This part takes 32 A from a flat copper bar to a lead, in a plastic lane. Datum: the axis of its pressure spring for heights, the bar's front face for depths (mm).
- The bar's top edge ends at height 5. The bar arrives from below, sliding upward along the part.
- A plastic wall, its front 2.5 in front of the bar, has a window from -16.8 to 8, 7.6 wide. The part rests on this wall when no bar is there.
- On the bar it is to be lifted 1 against the spring.
- Spring: 6.5 outside, pushing rearward with 36 N.
- A guide pin of 2.8 diameter stands on the wall at height -21.4.
- Lead: 2.5 square, to be welded on over 6 above the window.
- It must stay closed at 7.5 kA peak, in air up to 55 °C.
- 60,000 a year.

The shape is a bridge: two tails rest on the wall, and a crown reaches through the window to 1 mm past the bar's face. The lower ramp is 15°, so the arriving bar lifts the crown gently. The upper one is 55°, which leaves room for a flat tail under the weld.

ETP copper strip, 7 × 1.5 mm, is stamped, bent four times at an inner radius of one thickness, and tinned. A slit under the spring splits most of the crown into two fingers. Each then carries half the peak: 10⁻⁷ × 3750² × ln 100 = 6.5 N of blow-off, 13 N for both against 36 N. An unslit crown with a single touching point would see 26 N. The slit leaves 8.7 mm², or 3.7 A/mm².

The lower tail has a 3.2 mm hole for the pin. It carries no current, so the hole costs nothing there.

CAD program (FreeCAD, mm):

```python
"""Contact. Ramped copper bridge: its flat crown is slit into two fingers, its lower tail rides on a pin, its upper tail takes the lead.
y runs rearward, with the bar's front face at 23; z runs up from the spring's axis."""

import FreeCAD as App
import Part
from FreeCAD import Vector
from math import radians, tan

WALL = 2
SIDES = (-1, 1)
BAR_FACE = 23
BACK = 22.5
FLOOR = BACK - WALL
STRIP_WIDE, STRIP_THICK, STRIP_Z, STRIP_R = 7, 1.5, (-25, 14), 1.5  # z from the spring's axis
SLIT_WIDE, SLIT_Z = 1.2, (-7, 1)
CROWN_Z = (-3.5, 4.4)
RAMPS = (15, 55)
CONTACT_LIFT = 1
GUIDE_Z = -21.4
GUIDE_D = 3.2
CROWN, TAIL = BAR_FACE + CONTACT_LIFT, FLOOR - STRIP_THICK


def contact_line(offset):
    """Sharp-cornered line in y and z, offset rearward, toward the bar, from the middle of the strip."""
    tail, crown = FLOOR - STRIP_THICK / 2, CROWN - STRIP_THICK / 2
    low, high = (z + s * (crown - tail) / tan(radians(ramp)) for s, z, ramp in zip(SIDES, CROWN_Z, RAMPS))
    down, up = (s * offset * tan(radians(ramp / 2)) for s, ramp in zip(SIDES, RAMPS))
    return [
        (tail + offset, STRIP_Z[0]),
        (tail + offset, low + down),
        (crown + offset, CROWN_Z[0] + down),
        (crown + offset, CROWN_Z[1] + up),
        (tail + offset, high + up),
        (tail + offset, STRIP_Z[1]),
    ]


def bends(shape, levels):
    """Edges across the strip at the given y levels, without those at its two ends."""
    return [
        e for e in shape.Edges
        if abs(e.CenterOfMass.x) < 1e-4
        and STRIP_Z[0] + 0.1 < e.CenterOfMass.z < STRIP_Z[1] - 0.1
        and any(abs(e.CenterOfMass.y - y) < 1e-4 for y in levels)
    ]


line = contact_line(STRIP_THICK / 2) + contact_line(-STRIP_THICK / 2)[::-1]
points = [Vector(-STRIP_WIDE / 2, y, z) for y, z in line]
profile = Part.Face(Part.makePolygon(points + points[:1]))
contact = profile.extrude(Vector(STRIP_WIDE, 0, 0))
contact = contact.makeFillet(STRIP_R, bends(contact, (FLOOR, CROWN - STRIP_THICK)))
contact = contact.makeFillet(STRIP_R + STRIP_THICK, bends(contact, (TAIL, CROWN)))

r = SLIT_WIDE / 2
a, b = Vector(-r, TAIL, SLIT_Z[0]), Vector(r, TAIL, SLIT_Z[0])
c, d = Vector(r, TAIL, SLIT_Z[1]), Vector(-r, TAIL, SLIT_Z[1])
slit = Part.Wire([
    Part.Arc(a, Vector(0, TAIL, SLIT_Z[0] - r), b).toShape(),
    Part.LineSegment(b, c).toShape(),
    Part.Arc(c, Vector(0, TAIL, SLIT_Z[1] + r), d).toShape(),
    Part.LineSegment(d, a).toShape(),
])
contact = contact.cut(Part.Face(slit).extrude(Vector(0, CROWN - TAIL, 0)))
contact = contact.cut(Part.makeCylinder(GUIDE_D / 2, CROWN - TAIL, Vector(0, TAIL, GUIDE_Z), Vector(0, 1, 0)))

result = contact
Part.show(result)
```
